- Job: the removable half of a clamp that holds a robot's cable bundle. It closes on an 80 mm round rubber cable holder, or on a plastic conduit of the same diameter.
- Fixed half: a steel block 20 mm thick and 190 mm wide, with a half-round seat of 79 mm diameter. Its flat face lies on the bundle's axis.
- That face has two M8 threads, 18 mm deep, 82 mm either side of the axis and at mid-thickness.
- The cables are already in place, plugs fitted, when the clamp is closed.
- Some of these parts go in through a hatch 196 x 146 mm, and their screws are driven through it.
- Load: a 500 N tug on the cables.
- Dry, inside a machine. 180 a year.

The cables can't be threaded through, so this half must come on from the side and be held by screws that face the hatch. I cut it by laser from 20 mm S235 plate, the thickness of the fixed half. The whole outline lies in the plane of the plate, so nothing is bent.

The half-bore is 79 mm for an 80 mm holder. When the flat faces meet, the rubber is squeezed by 1 mm, and the screws can't crush it further. The arch is 15.5 mm thick round the bore.

Two ears, 20 mm deep, carry 9 mm holes at ±82 mm, drilled through the cut edge. An M8 x 35 screw then has 15 mm in the thread. At 190 mm overall, the strap passes the hatch with 3 mm to spare at each end. It is tumbled, which breaks its edges, and blackened.

The part in build123d (millimetres):

```python
"""Harness strap."""

from build123d import *

CLEAR = {4: 4.5, 5: 5.5, 6: 6.6, 8: 9, 10: 11, 12: 13.5, 16: 17.5}  # clearance holes, ISO 273
STAR_THICK = 20
CONDUIT = (80, 68)
SADDLE_LENGTH, SADDLE_BORE, SADDLE_SCREW_X, STRAP_EAR, STRAP_R = 190, CONDUIT[0] - 1, 82, 20, 55
CUT = Mode.SUBTRACT
ON = (Align.CENTER, Align.CENTER, Align.MIN)


def span(size, middle=0):
    return middle - size / 2, middle + size / 2


def block(x, y, z, mode=Mode.ADD):
    with Locations((sum(x) / 2, sum(y) / 2, min(z))):
        Box(abs(x[1] - x[0]), abs(y[1] - y[0]), abs(z[1] - z[0]), align=ON, mode=mode)


def rounds(spots, d, z, plane=Plane.XY, mode=Mode.ADD):
    """Cylinders square to a plane, between two heights above it."""
    with Locations(*[plane.location * Pos(x, y, min(z)) for x, y in spots]):
        Cylinder(d / 2, abs(z[1] - z[0]), align=ON, mode=mode)


def holes(spots, d, z, plane=Plane.XY):
    rounds(spots, d, z, plane, CUT)


SADDLE_SCREWS = [(x, STAR_THICK / 2) for x in (-SADDLE_SCREW_X, SADDLE_SCREW_X)]

with BuildPart() as strap:
    rounds([(0, 0)], 2 * STRAP_R, (0, STAR_THICK))
    block(span(SADDLE_LENGTH), (0, STRAP_EAR), (0, STAR_THICK))
    block(span(SADDLE_LENGTH), (-STRAP_R, 0), (0, STAR_THICK), CUT)
    holes([(0, 0)], SADDLE_BORE, (0, STAR_THICK))
    holes(SADDLE_SCREWS, CLEAR[8], (-STRAP_EAR, 0), Plane.XZ)

result = strap.part
```
